One side wall of a hollow welded beam has to let a motor out. The motor travels inside the beam under a robot carriage, which can be parked beside the opening.
- The wall spans 340 mm between a 60 x 120 x 6 tube above and a 50 x 100 x 4 tube below, and 2,964 mm between end plates.
- From the wall's splice end, 10 mm cross plates are centred at 1,932 and 2,382 mm; the motor comes out between them.
- Motor: 180 mm square with 12 mm corner radii, 217 mm high over its plugs, 329 mm long with its shaft, 22 kg.
- The motor's axis lies 220 mm above the wall's lower edge, with the plugs on top. A cable chain lies under the motor, its top 96 mm above the same edge.
- A removable cover must close the opening against dust and spatter.
- The rail above can load this wall with 34 kN.
- 100 a year.

A 4 mm S235 plate is enough for the wall, and the laser cuts outline and window together. The window is 390 x 240 mm, which leaves 61 mm over the motor's length and 23 mm over its height. It is centred between the cross plates and stays 25 mm clear of each.

The motor can't come out upright: its plugs stand 47 mm above the window's top edge, and it can sink only 34 mm before it rests on the chain. Once unscrewed, it is turned a quarter on its shaft, so that the plugs point out of the window. Its 180 mm then pass between the chain and the window's top edge, which are 204 mm apart. As it turns, the flange's rounded corners reach 122 mm from the axis, which is 124 mm above the chain, so they clear it by just under 2 mm.

Only 40 mm of plate remains above the window and 60 mm below, so the tubes carry the load past it. Even if all 34 kN crossed there, the upper tube would see 34 kN x 195 mm / 56 cm³ = 118 MPa. The window's corners have 25 mm radii to keep cracks from starting.

Six M5 threads, 9 mm outside the window's edge, hold the cover. The plate gives each one five turns. They are drilled and tapped in a jig before welding.

The model, in build123d:

```python
"""Service web. With the carriage parked beside its window, the motor is unclamped, unscrewed, turned a quarter and drawn out.

Drawn flat about its middle: the splice end is at -x, y points down and z points out of the beam.
"""

from collections import namedtuple
from math import cos, pi
from build123d import *

SIDES = (-1, 1)
SHEET = 5
SECTION_L, BEAM_HALF, BEAM_Z0, BEAM_Z1 = 3000, 170, 50, 610
TOP_W = 60
TOP_H = 120
BOTTOM_H = 100
TOP_WALL = 6
WEB_T = 4
TOP_Z = BEAM_Z1 - TOP_H / 2
WEB_Y, WEB_Z0, WEB_Z1 = 155, BEAM_Z0 + BOTTOM_H, BEAM_Z1 - TOP_H
FRAME_T = 18
CHORD_L = SECTION_L - 2 * FRAME_T
EAR_Z0 = 230
EAR_Z1 = 450
EAR_BOLT_Y = 178
THROAT_HALF = BEAM_HALF - TOP_W
DIAPHRAGM_T = 10
TRAY_Z = 180
SERVICE_X, SERVICE_Z, SERVICE_L, SERVICE_H, SERVICE_R, SERVICE_LAP = 2175, 330, 390, 240, 25, 18  # hatch for the motor in the far wall
STRIP_T = 8
STRIP_Z = 495
STRIP_SCREW_Z = 512
FOOT_PITCH, FEET = 450, 7
STATIONS = [FOOT_PITCH * (k - FEET // 2) for k in range(FEET)]
STUD_OUT = 28
FLOOR_T = 20
FLOOR_Y = 188
ANCHOR_X = 69
END_T = 12
PANEL_Z = 237
PANEL_SCREWS = (186, 140)
EARTH_Y = 38
EARTH_Z = 130
RAIL_Y = 130
RAIL_Z = 628
RAIL_PITCH = 80
BLOCK_H = 42
BLOCK_SCREWS = (52, 72)
BLOCKS = [(-205, 1), (-35, -1), (205, 1)]  # place along the carriage and end that is greased: a pair under the drive and under each robot seat
SEAT_Y = 108
SEAT_T = RAIL_Z - BEAM_Z1
SEAT_LONG = 1520
SEAT_SHORT = 1440
MODULE = 3
TOOTH_PITCH = 10
RACK_L = 1000
RACK_W = 29
RACK_Z = 598
RACK_HOLE_IN = 9
RACK_SCREW_PITCH = 125
RACK_DOWEL_IN = 35
RACK_SEAT_W = 20
RACK_SEAT_H = 28
PINION_TEETH, FELT_TEETH = 30, 18
PINION_R, FELT_R = (n * TOOTH_PITCH / 2 / pi for n in (PINION_TEETH, FELT_TEETH))
PITCH_LINE_Y, MESH_Z = SEAT_Y - RACK_W + MODULE, RACK_Z + RACK_W / 2
PINION_FACE = 31
HUB_L = 39
SHAFT_SHOULDER = 18
CARRIAGE_X, CARRIAGE_L, CARRIAGE_W, CARRIAGE_T = 2345, 550, 374, 30
UNDER_Z = RAIL_Z + BLOCK_H
SKIRT_T = 3
SKIRT_SCREW_X = (-205, 0, 205)
FLANGE_SCREW_Y = (-135, -80, 80, 135)
FLANGE_SCREW_Z = 682
ROBOT_X = 2430
ROBOT_SEAT_H = 35
ROBOT_BOLT, ROBOT_PIN = (100, 118), (100, 75)
ROBOT_SEAT_SCREWS, ROBOT_SEAT_DOWEL = [(88, 141), (124, 103)], (135, 30)  # a screw on each side of each of the robot's bolts
BOX_H = 26
BOX_SCREWS = 80
PORT_X = ROBOT_X - 16
TERMINAL_Y = 24
TERMINAL_SCREW_X = 26
DUCT_STEPS = [(116, 40, 14), (136, 171, 20)]  # under the deck, for the robot's cables and for their sockets' nuts: width, from y, depth
DUCT_GRIP_Y = 100
DUCT_GRIP_SCREW_X = (-23, 33)
HATCH_T = 8
HATCH_CIRCLE = 119
LUBE_X = 2155
LUBE_Y = -72
MANIFOLD_SCREW_X = 50
CLIP_SCREW_Y = -17
CHEEK_CLIP, HATCH_CLIP, FRONT_CLIP_X, FRONT_CLIP_Y = (2260, -50), (2236, 75), (2365, 2462), 10
COVER_SCREW_Y, COVER_SCREW_Z = (-168, -55, 55, 168), 714
DRIVE_X, DRIVE_Y, FELT_X, FELT_Y = 2175, PITCH_LINE_Y - PINION_R, 2315, PITCH_LINE_Y - FELT_R
PINION_Z = MESH_Z - PINION_FACE / 2 - HUB_L
DRIVE_Z = PINION_Z - SHAFT_SHOULDER
DRIVE_T = 22
CHEEK_H = UNDER_Z - DRIVE_Z - DRIVE_T
CHEEK_X = 85
CHEEK_Y = 15
CHEEK_SCREW_Y = 35
JOURNAL_D = 16
GEAR_CIRCLE = 165
OVERTRAVEL, BUFFER_STROKE = 45, 74
TRAVEL = (-2 * CARRIAGE_X - OVERTRAVEL - BUFFER_STROKE, OVERTRAVEL + BUFFER_STROKE)
BUFFER_X = ROBOT_X
BUFFER_Y = -75
BUFFER_L = 126
BUMPER_L = 100
BUMPER_H = 110
BUMPER_SCREWS = (50, 30)
STOP_L = 110
STOP_H = 140
STOP_SCREW_X = 36
STOP_X = [BUFFER_X + end + s * (BUMPER_L / 2 + BUFFER_L + STOP_L / 2) for s, end in zip(SIDES, TRAVEL)]
LEDGE_W = 100
LEDGE_T = 25
LEDGE_X, LEDGE_Y = (SECTION_L + STATIONS[-2] + STATIONS[-1]) / 2, LEDGE_W / 2 - WEB_Y
SWITCH, SWITCH_X, SWITCH_Y, SWITCH_SCREWS = (40, 49, 16), BUFFER_X - 30, -23, [(-12.5, -38), (12.5, -38)]
SWITCH_Z = [UNDER_Z - BUMPER_H - SWITCH[2] * (k + 0.5) for k in range(3)]
CAM_SCREW_X = 84
CAM_LEAD = 70
CAM_X = [SWITCH_X + d for d in (CAM_LEAD, 0, -2 * CARRIAGE_X - CAM_LEAD)]  # far limit, home, near limit
LINK_PITCH = 100
LINK_H = 64
LINK_BEND = 30
CHAIN_X = 200
CHAIN_Y = 10
LINKS = 31
LINKS_DOWN = 25
CHAIN_SCREW_X = 50
TRAY_T = 2
TRAY_SCREW_Y = 66
CHAIN_Z = TRAY_Z + TRAY_T + LINK_H / 2
TOW_L = 40
TOW_SCREW_Y = 25


def link_heading(k, travel=0):
    """Degrees by which link k has risen round the loop, which moves at half the carriage's speed."""
    return min(max(LINK_BEND * (k - LINKS_DOWN + 1 - travel / (2 * LINK_PITCH)), 0), 180)


PINS = [Vector(CHAIN_X, CHAIN_Y, CHAIN_Z)]
for link in range(LINKS):
    PINS.append(PINS[-1] + Vector(LINK_PITCH, 0, 0).rotate(Axis.Y, -link_heading(link)))
TOW_X, TOW_H = PINS[-1].X - CHAIN_SCREW_X, UNDER_Z - PINS[-1].Z - LINK_H / 2
OUTER, INNER = -10, 13.5  # the chain's two tiers, from its pins toward the inside of the loop
LANES = {"earth": (-42, OUTER), "robot power": (-24, OUTER), "spare": (-1, OUTER), "air": (18, OUTER), "robot signal": (36, OUTER),
         "switches": (-40, INNER), "servo": (0, INNER), "encoder": (38, INNER)}
TOW_GRIP_SCREWS = 24
BOND_X = 2456
BOND_Y = CHAIN_Y + LANES["earth"][0]
Metric = namedtuple("Metric", "pitch clear head bore key flats")
M = {3: Metric(0.5, 3.4, 5.5, 6.5, 2.5, 5.5), 4: Metric(0.7, 4.5, 7, 8, 3, 7), 5: Metric(0.8, 5.5, 8.5, 10, 4, 8),
     6: Metric(1, 6.6, 10, 11, 5, 10), 8: Metric(1.25, 9, 13, 15, 6, 13), 10: Metric(1.5, 11, 16, 18, 8, 16),
     12: Metric(1.75, 13.5, 18, 20, 10, 18), 16: Metric(2, 17.5, 24, 26, 14, 24), 20: Metric(2.5, 22, 30, 33, 17, 30)}
SUNK_HEAD = 2.24
UP = (0, 0, 1)
DOWN = (0, 0, -1)
BACK = (-1, 0, 0)
FAR = (0, 1, 0)
NEAR = (0, -1, 0)
Holes = namedtuple("Holes", "kind size at depth way blind sink pitch spare", defaults=(DOWN, False, 0, None, 3))


def grid(dx, dy, z, x=0, y=0):
    return [(x + a * dx / 2, y + b * dy / 2, z) for a in (SIDES if dx else [0]) for b in (SIDES if dy else [0])]


def circle_of_four(d, z, x=0, y=0):
    return grid(d * cos(pi / 4), d * cos(pi / 4), z, x, y)


def row(length, pitch, y, z):
    return [(pitch * (k + 0.5) - length / 2, y, z) for k in range(length // pitch)]


def pitch_of(holes):
    return holes.pitch or M[holes.size].pitch


def tap_drill(holes):
    """Diameter and depth of the drilled hole under a thread."""
    return round(holes.size - pitch_of(holes), 1), holes.depth + holes.spare * pitch_of(holes) * holes.blind


def rail_seat_holes(length):
    return {"rail": Holes("tapped", 8, row(length, RAIL_PITCH, RAIL_Y - SEAT_Y, SEAT_T), 13, blind=True, spare=2)}


def cam_holes(side):
    at = [(x - side * SECTION_L / 2 + s * CAM_SCREW_X, TOP_W / 2, z - TOP_Z) for x, z in zip(CAM_X, SWITCH_Z) if x * side > 0 for s in SIDES]
    return Holes("tapped", 4, at, TOP_WALL, NEAR)


def cover_holes(kind, thickness):
    return Holes(kind, 4, [(y, COVER_SCREW_Z, thickness) for y in COVER_SCREW_Y], thickness)


ROBOT_U, DRIVE_U, LUBE_U, BUFFER_U, FELT_U, TOW_U, BOND_U, PORT_U = (
    x - CARRIAGE_X for x in (ROBOT_X, DRIVE_X, LUBE_X, BUFFER_X, FELT_X, TOW_X, BOND_X, PORT_X))
CLIPS = [Pos(*CHEEK_CLIP), Pos(*HATCH_CLIP) * Rot(0, 0, 90), *[Pos(x, FRONT_CLIP_Y) for x in FRONT_CLIP_X]]
STOP_U = [x - s * LEDGE_X for s, x in zip(SIDES, STOP_X)]  # each ledge is drilled for both ends
EAR_Z = (EAR_Z0 + EAR_Z1) / 2
SERVICE_AT = (SERVICE_X - SECTION_L / 2, (WEB_Z0 + WEB_Z1) / 2 - SERVICE_Z)
SERVICE_HOLES = Holes("clear", 5, [p for dx in (0, SERVICE_L + SERVICE_LAP) for p in grid(dx, SERVICE_H + SERVICE_LAP, SKIRT_T)], SKIRT_T)
RACK_SEAT_HOLE_Y = SEAT_Y - RACK_HOLE_IN - THROAT_HALF + RACK_SEAT_W / 2
HOLES = {
    "strip_chord": {"cams": cam_holes(-1),
                    "strip": Holes("tapped", 4, [(x, -TOP_W / 2, STRIP_SCREW_Z - TOP_Z) for x in STATIONS], TOP_WALL, FAR)},
    "cam_chord": {"cams": cam_holes(1)},
    "side_strip": {"screws": Holes("countersunk", 4, [(x, STRIP_SCREW_Z - STRIP_Z, STRIP_T) for x in STATIONS], STRIP_T)},
    "diaphragm": {"tray": Holes("tapped", 5, [(CHAIN_Y + s * TRAY_SCREW_Y, TRAY_Z, DIAPHRAGM_T / 2) for s in SIDES], 12, NEAR, True)},
    "end_frame": {
        "splice": Holes("clear", 16, grid(2 * EAR_BOLT_Y, 150, FRAME_T, 0, EAR_Z) + [(y, 96, FRAME_T) for y in (-84, -28, 28, 84)], FRAME_T),
        "dowels": Holes("reamed", 16, grid(2 * EAR_BOLT_Y, 0, FRAME_T, 0, EAR_Z), FRAME_T),
        "plate": Holes("tapped", 12, grid(292, 255, FRAME_T, 0, 438), FRAME_T),
        "earth": Holes("tapped", 6, [(EARTH_Y, EARTH_Z, FRAME_T)], FRAME_T)},
    "end_plate": {"frame": Holes("countersunk", 12, grid(292, 255, END_T, 0, 438), END_T),
                  "cover": cover_holes("countersunk", END_T),
                  "panel": Holes("tapped", 5, grid(*PANEL_SCREWS, 0, 0, PANEL_Z), 6.5, UP, True)},
    "long_rail_seat": rail_seat_holes(SEAT_LONG),
    "short_rail_seat": rail_seat_holes(SEAT_SHORT),
    "rack_seat": {"rack": Holes("tapped", 8, row(RACK_L, RACK_SCREW_PITCH, RACK_SEAT_HOLE_Y, RACK_SEAT_H), 18, blind=True),
                  "dowels": Holes("reamed", 8, grid(2 * RACK_DOWEL_IN, 0, RACK_SEAT_H, 0, RACK_SEAT_HOLE_Y), 14, blind=True)},
    "floor_plate": {"stud": Holes("tapped", 20, [(0, BEAM_HALF + STUD_OUT - FLOOR_Y, FLOOR_T)], FLOOR_T),
                    "anchors": Holes("clear", 16, grid(2 * ANCHOR_X, 0, FLOOR_T, 0, BEAM_HALF + STUD_OUT - FLOOR_Y), FLOOR_T)},
    "stop_ledge": {"screws": Holes("tapped", 16, [p for x in STOP_U for p in grid(2 * STOP_SCREW_X, 0, LEDGE_T, x, BUFFER_Y - LEDGE_Y)], LEDGE_T),
                   "dowels": Holes("reamed", 16, [(x, BUFFER_Y - LEDGE_Y, LEDGE_T) for x in STOP_U], LEDGE_T)},
    "stop_block": {"screws": Holes("counterbored", 16, grid(2 * STOP_SCREW_X, 0, STOP_H), STOP_H, sink=22),
                   "dowel": Holes("reamed", 16, [(0, 0, 0)], 20, UP, True)},
    "service_web": {"cover": Holes("tapped", 5, [(x + SERVICE_AT[0], y + SERVICE_AT[1], WEB_T) for x, y, _ in SERVICE_HOLES.at], WEB_T)},
    "bellows_frame": {"screws": cover_holes("tapped", SHEET)},
    "carriage_plate": {
        "blocks": Holes("counterbored", 10, [p for x, _ in BLOCKS for s in SIDES for p in grid(*BLOCK_SCREWS, CARRIAGE_T, x, s * RAIL_Y)], CARRIAGE_T, sink=13),
        "buffer": Holes("counterbored", 12, grid(*BUMPER_SCREWS, CARRIAGE_T, BUFFER_U, BUFFER_Y), CARRIAGE_T, sink=13),
        "buffer dowels": Holes("reamed", 12, grid(0, BUMPER_SCREWS[1], 0, BUFFER_U, BUFFER_Y), 16, UP, True),
        "eccentrics": Holes("reamed", JOURNAL_D, grid(2 * CHEEK_X, 0, CARRIAGE_T, DRIVE_U, CHEEK_Y), CARRIAGE_T),
        "tow": Holes("counterbored", 6, grid(0, 2 * TOW_SCREW_Y, CARRIAGE_T, TOW_U, CHAIN_Y), CARRIAGE_T, sink=10),
        "clips": Holes("tapped", 4, [tuple((Pos(-CARRIAGE_X, 0) * clip * Pos(0, CLIP_SCREW_Y)).position) for clip in CLIPS], 10, UP, True),
        "duct clamp": Holes("tapped", 4, [(ROBOT_U + x, DUCT_GRIP_Y, DUCT_STEPS[0][2]) for x in DUCT_GRIP_SCREW_X], 10.5, UP, True),
        "seats": Holes("tapped", 12, [p for x, y in ROBOT_SEAT_SCREWS for p in grid(2 * x, 2 * y, CARRIAGE_T, ROBOT_U)], CARRIAGE_T),
        "dowels": Holes("reamed", 10, grid(2 * ROBOT_SEAT_DOWEL[0], 2 * ROBOT_SEAT_DOWEL[1], CARRIAGE_T, ROBOT_U), 14, blind=True),
        "hatch": Holes("tapped", 6, circle_of_four(HATCH_CIRCLE, CARRIAGE_T, DRIVE_U, DRIVE_Y), 14, blind=True),
        "manifold": Holes("tapped", 5, grid(2 * MANIFOLD_SCREW_X, 0, CARRIAGE_T, LUBE_U, LUBE_Y), 12, blind=True),
        "box": Holes("tapped", 4, grid(BOX_SCREWS, BOX_SCREWS, CARRIAGE_T, ROBOT_U), 11, blind=True),
        "terminals": Holes("tapped", 4, grid(2 * TERMINAL_SCREW_X, 0, CARRIAGE_T, ROBOT_U, TERMINAL_Y), 11, blind=True),
        "felt": Holes("tapped", 10, [(FELT_U, FELT_Y, 0)], 18, UP, True),
        "bond": Holes("tapped", 6, [(BOND_U, BOND_Y, 0)], 12, UP, True),
        **{f"flange {s}": Holes("tapped", 6, [(s * CARRIAGE_L / 2, y, FLANGE_SCREW_Z - UNDER_Z) for y in FLANGE_SCREW_Y], 13, (-s, 0, 0), True) for s in SIDES},
        **{f"skirt {s}": Holes("tapped", 5, [(x, s * CARRIAGE_W / 2, CARRIAGE_T / 2) for x in SKIRT_SCREW_X], 9, (0, -s, 0), True) for s in SIDES}},
    "robot_seat": {"screws": Holes("counterbored", 12, [p for x, y in ROBOT_SEAT_SCREWS for p in grid(0, 2 * y, ROBOT_SEAT_H, x)], ROBOT_SEAT_H, sink=13),
                   "pin": Holes("reamed", 12, [(*ROBOT_PIN, ROBOT_SEAT_H)], 19, blind=True),
                   "robot": Holes("tapped", 16, grid(0, 2 * ROBOT_BOLT[1], ROBOT_SEAT_H, ROBOT_BOLT[0]), ROBOT_SEAT_H),
                   "dowels": Holes("reamed", 10, grid(0, 2 * ROBOT_SEAT_DOWEL[1], 0, ROBOT_SEAT_DOWEL[0]), 12, UP, True)},
    "junction_box": {"screws": Holes("countersunk", 4, grid(BOX_SCREWS, BOX_SCREWS, BOX_H), BOX_H)},
    "drive_plate": {"reducer": Holes("tapped", 10, circle_of_four(GEAR_CIRCLE, 0), DRIVE_T, UP),
                    "cheeks": Holes("clear", 10, grid(2 * CHEEK_X, 2 * CHEEK_SCREW_Y, 0, 0, CHEEK_Y - DRIVE_Y), DRIVE_T, UP),
                    "dowels": Holes("reamed", 10, grid(2 * CHEEK_X, 0, 0, 0, CHEEK_Y - DRIVE_Y), DRIVE_T, UP)},
    "cheek": {"top": Holes("tapped", 10, grid(0, 2 * CHEEK_SCREW_Y, CHEEK_H), 21, blind=True),
              "bottom": Holes("tapped", 10, grid(0, 2 * CHEEK_SCREW_Y, 0), 21, UP, True),
              "dowel": Holes("reamed", 10, [(0, 0, 0)], 12, UP, True)},
    "buffer_block": {"screws": Holes("tapped", 12, grid(*BUMPER_SCREWS, BUMPER_H), 26, blind=True),
                     "dowels": Holes("reamed", 12, grid(0, BUMPER_SCREWS[1], BUMPER_H), 16, blind=True),
                     "switches": Holes("tapped", 5, [(x + SWITCH_X - BUFFER_X, y + SWITCH_Y - BUFFER_Y, 0) for x, y in SWITCH_SCREWS], 14, UP, True)},
    "tow_block": {"screws": Holes("clear", 6, grid(0, 2 * TOW_SCREW_Y, TOW_H), TOW_H),
                  "clamp": Holes("clear", 5, grid(0, TOW_GRIP_SCREWS, TOW_H / 2, TOW_L / 2), TOW_L, BACK)},
    "pinion_cover": {"screws": Holes("clear", 6, circle_of_four(HATCH_CIRCLE, HATCH_T), HATCH_T)},
}


def drill(*patterns):
    """Cuts hole patterns into the part that is being built."""
    for h in patterns:
        with Locations(*[Plane(p, z_dir=-Vector(h.way)) for p in h.at]):
            if h.kind == "counterbored":
                CounterBoreHole(M[h.size].clear / 2, M[h.size].bore / 2, h.sink, h.depth)
            elif h.kind == "countersunk":
                CounterSinkHole(M[h.size].clear / 2, SUNK_HEAD * h.size / 2, h.depth, 90)
            else:
                Hole((M[h.size].clear if h.kind == "clear" else h.size) / 2, h.depth)
            if h.kind == "tapped" and h.blind:
                Hole(tap_drill(h)[0] / 2, tap_drill(h)[1])


with BuildPart() as part:
    with BuildSketch():
        Rectangle(CHORD_L, WEB_Z1 - WEB_Z0)
        with Locations(SERVICE_AT):
            RectangleRounded(SERVICE_L, SERVICE_H, SERVICE_R, mode=Mode.SUBTRACT)
    extrude(amount=WEB_T)
    drill(*HOLES["service_web"].values())

result = part.part
```
